Eight wheels carry a tracked mower on the inside of its rubber tracks; at 300 machines that makes 2,400 a year. Each turns on two sealed 6204 bearings (20 x 47 x 14 mm) on a fixed axle. The bearings' facing sides lie 6.35 mm either side of the wheel's mid-plane; a spacer on the axle, 12.7 mm long and 27 mm across, keeps their inner rings apart.

The axle runs 70 mm above the track's inner face. Two rows of guide horns, 20 mm high and 34 mm apart, pass on either side of the rim, and the beam's legs stand 66 mm apart. A bump puts 1,800 N on the tread, and turning on the spot 800 N sideways, at about 115 rpm, in mud and grit.

At 2,400 a year a casting pattern pays, and grey iron stands grit on the tread. Sand casting gives hub, web and rim in one piece, so only the tread, the hub's faces and the bore are turned.

The tread is 140 mm across and 30 mm wide, which leaves 2 mm to the horns on each side. An 8 mm web carries a 10 mm rim. Its sides and the hub's taper by a millimetre so that the pattern draws, and 4 mm fillets ease the flow of iron.

The hub is 51 mm long. Each seat is bored 46.98 mm, a light press on the outer ring, which is the one that turns. The bearings go in from both sides against a middle shoulder, 12.7 mm wide with a 41 mm bore, which sets their distance. The seats run 5 mm past the bearings, so these sit sheltered inside the hub. Small chamfers start the rings straight.

CAD program (CadQuery, mm):

```python
"""Track wheel. A bearing is pressed in from each side, against the middle shoulder."""

import cadquery as cq

LEAD_IN = 0.5
WHEEL_D, WHEEL_W, WHEEL_RIM, WHEEL_WEB, WHEEL_HUB, WHEEL_HUB_L, WHEEL_LIP = 140, 30, 120, 8, 62, 51, 41
WHEEL_BEARING = (20, 47, 14)  # 6204
SPACER_L = 12.7
RING_PRESS = 0.02


def wheel_casting():
    """The wheel before it is bored."""
    hub, rim, web = WHEEL_HUB_L / 2, WHEEL_W / 2, WHEEL_WEB / 2
    half = [(0, hub), (WHEEL_HUB / 2 - 1, hub), (WHEEL_HUB / 2, web), (WHEEL_RIM / 2, web), (WHEEL_RIM / 2 + 1, rim), (WHEEL_D / 2, rim)]
    return (
        cq.Workplane("XZ")
        .polyline(half + [(r, -z) for r, z in reversed(half)])
        .close()
        .revolve(360, (0, 0, 0), (0, 1, 0))
        # the web's circles, centred on the axis
        .edges(cq.selectors.BoxSelector((-1, -1, -web - 1), (1, 1, web + 1)))
        .fillet(4)
    )


seat = WHEEL_BEARING[1] - RING_PRESS
seat_depth = (WHEEL_HUB_L - SPACER_L) / 2

result = (
    wheel_casting()
    .faces(">Z").workplane().hole(WHEEL_LIP)
    .faces(">Z").workplane().hole(seat, seat_depth)
    .faces("<Z").workplane().hole(seat, seat_depth)
    .faces(">Z or <Z").edges(cq.selectors.RadiusNthSelector(0))
    .chamfer(LEAD_IN)
)
```
